- Job: the seat under one ear of a hip servo in a small walking robot. It also keeps the battery holder from shifting sideways.
- Datum: the axis of the ear's 2.2 mm hole; x toward the outer wall, y away from the servo's case.
- The case ends at y −2.5. The ear is 12 mm wide.
- The battery holder's side is at x −8 and the body's side wall at x 6.5. The nearest end wall is at y 11.
- Below lies a 2.7 mm strip with an M2 nut loose in a through pocket on the datum axis. The ear must sit 5.4 mm above the strip's underside.
- A guide's tab, 6.9 × 2.7 mm, passes down through both at y 5, its width along x.
- A blocked hip, 0.18 N·m over ears 28 mm apart, pushes sideways with 6.4 N.
- Used on both sides of the robot and under both ears; 2,000 a year, indoors.

The ear has to sit 5.4 mm up on a 2.7 mm strip, so one more layer of the same sheet gives the height. The pad is laser-cut from 2.7 mm MDF.

It measures 13.9 × 10.4 mm. The inner edge stops 0.3 mm from the battery holder and serves as its side stop. The outer edge stays 0.3 mm off the wall, and the edge facing the servo leaves 0.1 mm to the case.

A 2.2 mm hole passes the M2 screw to the nut below, which pulls up against the pad and clamps it to the ear. Glue holds the pad to the strip. The guide's tab goes through a 7 × 2.7 mm slot, which stops the pad from turning about the screw. Between hole and slot 2.55 mm of wood remains. The 6.4 N on the hole is only 6.4 / (2 × 2.7) = 1.2 MPa.

The pad has no marked face, so turning it over suits the other ear or the other side.

The part in FreeCAD (millimetres):

```python
"""Upper servo mount. One under each ear of a hip servo, which is bolted to it; its inner edge is the battery holder's seat"""

import FreeCAD as App
import Part
from FreeCAD import Vector

T = 2.7  # thin MDF, a stock size in Korea; set to each batch of sheet, as the laser's kerf is
RUN_PLAY = 0.3  # between pieces that move past each other
M2_HOLE_D = 2.2
SERVO_L = 23
EAR_PITCH = 28
SEAT_PLAY = 0.1  # a side, round a bought part in its cut-out
ROOM = 60
INNER = ROOM / 2
HIP_X = 23.5
MOUNT_END = 22
KEY_AT = 19
KEY_W = 7
MOUNT_OUT = INNER - RUN_PLAY - HIP_X
HOLDER_W = 31
HOLDER_SIDE = HOLDER_W / 2 - HIP_X  # from the hip axis
HOLDER_SEAT = HOLDER_SIDE + RUN_PLAY
ALONG_X = 0


def panel(x0, x1, y0, y1):
    return Part.makeBox(x1 - x0, y1 - y0, T, Vector(x0, y0, 0))


def notches(middles, way, count, width):
    """Rows of notches or slots that take the fingers."""
    cutters = []
    for x, y in middles:
        for i in range(count):
            middle = (i - (count - 1) / 2) * 2 * width
            notch = panel(middle - width / 2, middle + width / 2, -T / 2, T / 2)
            notch.rotate(Vector(0, 0, 0), Vector(0, 0, 1), way)
            notch.translate(Vector(x, y, 0))
            cutters.append(notch)
    return cutters


def holes(places, diameter):
    return [Part.makeCylinder(diameter / 2, T, Vector(x, y, 0)) for x, y in places]


ear = EAR_PITCH / 2
mount = panel(HOLDER_SEAT, MOUNT_OUT, SERVO_L / 2 + SEAT_PLAY - ear, MOUNT_END - ear)
mount = mount.cut(holes([(0, 0)], M2_HOLE_D))
mount = mount.cut(notches([(0, KEY_AT - ear)], ALONG_X, 1, KEY_W))

result = mount
Part.show(result)
```
